Job: hold a small lamp over a microscope stage so that it shines straight down on the optical axis.

Requirements, from the centre of the screw pattern on an upright column's front face:
- Column: four M5 threads in a 46 mm square; face 60 wide.
- Lamp axis: 200 mm in front of the face, vertical.
- Lamp seat: 41 mm above the pattern's centre, with the lamp hanging below it.
- Lamp: 110 g, 56 mm flange, four M4 threads on a 46 mm circle at 45°, and a 29 mm neck that rises 12 mm above the seat and carries the lead.
- A motor stands 105 mm below the pattern's centre; stay clear of it.
- The lamp never moves in use. Surfaces are wiped with alcohol.
- Ten a year.

The lamp weighs almost nothing, so reach and stiffness set the shape. One folded angle of 4 mm stainless 304 does it: a level plate for the lamp and a leg against the column. It is laser-cut with its holes and bent once.

At 64 wide the plate has I = 64 x 4³ / 12 = 341 mm⁴. The lamp's 1.1 N at 200 mm bends it 0.04 mm. The plate's own 4.4 N, spread along its length, adds about 0.08 mm. That makes some 0.12 mm at the lamp, a constant sag that does not matter for lighting.

The leg points down from the plate. It is 77 high overall and ends 32 below the pattern's centre, well above the motor. Four 5.5 mm holes match the column.

A 30 mm bore lets the 29 mm neck through, and four 4.5 mm holes take the lamp's screws from above. The two free corners are rounded to 10 mm for the hands that wipe around them.

The part in CadQuery (millimetres):

```python
"""Lamp bracket, drawn upside down: z points down in use, and z = 0 is the plate's upper face, with the origin on the lamp's axis.
The column's face lies at y = 200, and the centre of its screw pattern at z = 45."""

import cadquery as cq

CLEAR = {3: 3.4, 4: 4.5, 5: 5.5, 6: 6.6, 8: 9, 10: 11, 12: 13.5}
SLIDE_PATTERN = 46
BRACKET_T = 4
BRACKET_WIDTH = 64
BRACKET_UP = 45
SCOPE_COLUMN_Y = 200
OPTICS_PCD = 46
SCOPE_CAMERA = (29, 26)

reach = SCOPE_COLUMN_Y
bore = SCOPE_CAMERA[0] + 1
hole = CLEAR[4]
t = BRACKET_T
width = BRACKET_WIDTH
up = BRACKET_UP

radius = t
height = up + width / 2

# Plate, bend and flange in one profile
bracket = (
    cq.Workplane("YZ")
    .moveTo(-width / 2, 0)
    .lineTo(reach - t - radius, 0)
    .tangentArcPoint((reach, radius + t), relative=False)
    .lineTo(reach, height)
    .lineTo(reach - t, height)
    .lineTo(reach - t, radius + t)
    .tangentArcPoint((reach - t - radius, t), relative=False)
    .lineTo(-width / 2, t)
    .close()
    .extrude(width / 2, both=True)
    .edges("|Z")
    .edges("<Y")
    .fillet(10)
)

# Screw holes to the column's slide
slide_holes = (
    cq.Workplane("XZ", origin=(0, reach, up))
    .rarray(SLIDE_PATTERN, SLIDE_PATTERN, 2, 2)
    .circle(CLEAR[5] / 2)
    .extrude(t)
)

# Bore and screw holes for the lamp
lamp_holes = (
    cq.Workplane("XY")
    .circle(bore / 2)
    .polarArray(OPTICS_PCD / 2, 45, 360, 4)
    .circle(hole / 2)
    .extrude(t)
)

result = bracket.cut(slide_holes).cut(lamp_holes)
```
